- Raises the power connector above a servo motor's housing, so that its wires have room to bend.
- Datum: flat top of the housing, at the centre of an 18 mm wire hole. The flat is 37.6 mm wide.
- Housing: four M3 threads on a 31 mm square about the datum.
- Connector above: flange 38 mm square with holes on the same 31 mm square, round tail 24 mm in diameter and 7 mm long, solder cups reaching 11 mm below the flange.
- Sheet seals, 0.8 mm thick when squeezed, lie below and above.
- Three phase wires and an earth wire, each 2 mm thick, pass through.
- The connector's seat may be at most 40 mm above the housing.
- Withstands hose water (IP65) and the pull of plugging a stiff cable. Yearly need: 10,000.

The shape is a small hollow box with firm corners, made 10,000 times a year. Die-cast A380 gives it nearly finished; only the four screw holes and an earth thread are machined. Then it is painted, with a plug that keeps the thread and a spot round it bare.

It stands 24.5 mm high. The connector's cups then end about 14 mm above the pedestal's foot, which leaves the four wires a length in which to bend. The top is 3 mm thick with a 25 mm hole, half a millimetre clear of the tail all round.

The room inside is a cross, 35 mm along each arm and 24 mm wide. The four corners left over are solid columns round 3.4 mm holes, so long screws can clamp connector, pedestal and both seals to the housing in one go. The outside tapers by 1° and the room by 2°, so the die needs no slides. The foot is 40.6 mm square, slightly wider than the housing's flat, so the seal's contact is narrowest along those two sides.

The long screws give the pedestal no sure path to earth: it is painted, lies between two rubber seals, and its holes leave the screws 0.2 mm of play all round. A phase wire that chafes through could make it live to the touch. So the 3 mm top has an M3 thread beside its hole, 13.5 mm from the centre along one arm and 8 mm to the side, with a spot 6 mm wide left bare on the underside. There an M3 x 4 screw with a toothed washer holds a ring terminal on a branch of the earth wire. Ring and washer take 0.8 mm each, so 2.4 mm of the screw stand in the thread and it ends 0.6 mm below the upper seal. The wiring's designer is asked for the screw, a ring at most 6 mm wide, and enough slack in the branch to drive the screw from below before the pedestal is set down.

CAD program (CadQuery, mm):

```python
"""Pedestal. Its foot is at z = 0, one squeezed seal (0.8 mm) above the housing's flat; z points to the connector."""

import math
import cadquery as cq

PEDESTAL_W, PEDESTAL_H, PEDESTAL_CORNER = 40, 24.5, 2.5
PEDESTAL_WALL = 2.5
PEDESTAL_COLUMN = 7
SOCKET_PITCH = 31
SOCKET_HOLE = 25
EARTH_AT = (13.5, 8)  # M3 thread in the top; a spot 6 wide round it stays bare on the underside


def lean(height, angle):
    return height * math.tan(math.radians(angle))


def rounded(w, h, r):
    return cq.Sketch().rect(w, h).vertices().fillet(r)


inside = PEDESTAL_W - 2 * PEDESTAL_WALL
pedestal = (
    cq.Workplane("XY")
    .placeSketch(rounded(PEDESTAL_W + 0.6, PEDESTAL_W + 0.6, PEDESTAL_CORNER))
    .extrude(PEDESTAL_H, taper=1)
    .faces(">Z")
    .edges()
    .fillet(0.8)
)
arm = SOCKET_PITCH - PEDESTAL_COLUMN
for w, h in ((inside, arm), (arm, inside)):  # a cross-shaped room between four screw columns
    room = cq.Workplane("XY").placeSketch(rounded(w, h, 2)).extrude(PEDESTAL_H - 3, taper=2)
    pedestal = pedestal.cut(room)

socket = cq.Solid.makeCone(
    SOCKET_HOLE / 2, SOCKET_HOLE / 2 + lean(3, 6), 3, pnt=cq.Vector(0, 0, PEDESTAL_H - 3)
)
screws = (
    cq.Workplane("XY")
    .rarray(SOCKET_PITCH, SOCKET_PITCH, 2, 2)
    .circle(1.7)
    .extrude(PEDESTAL_H)
)
earth = cq.Workplane("XY", origin=(*EARTH_AT, PEDESTAL_H - 3)).circle(1.5).extrude(3)

result = pedestal.cut(cq.Workplane(obj=socket)).cut(screws).cut(earth)
```
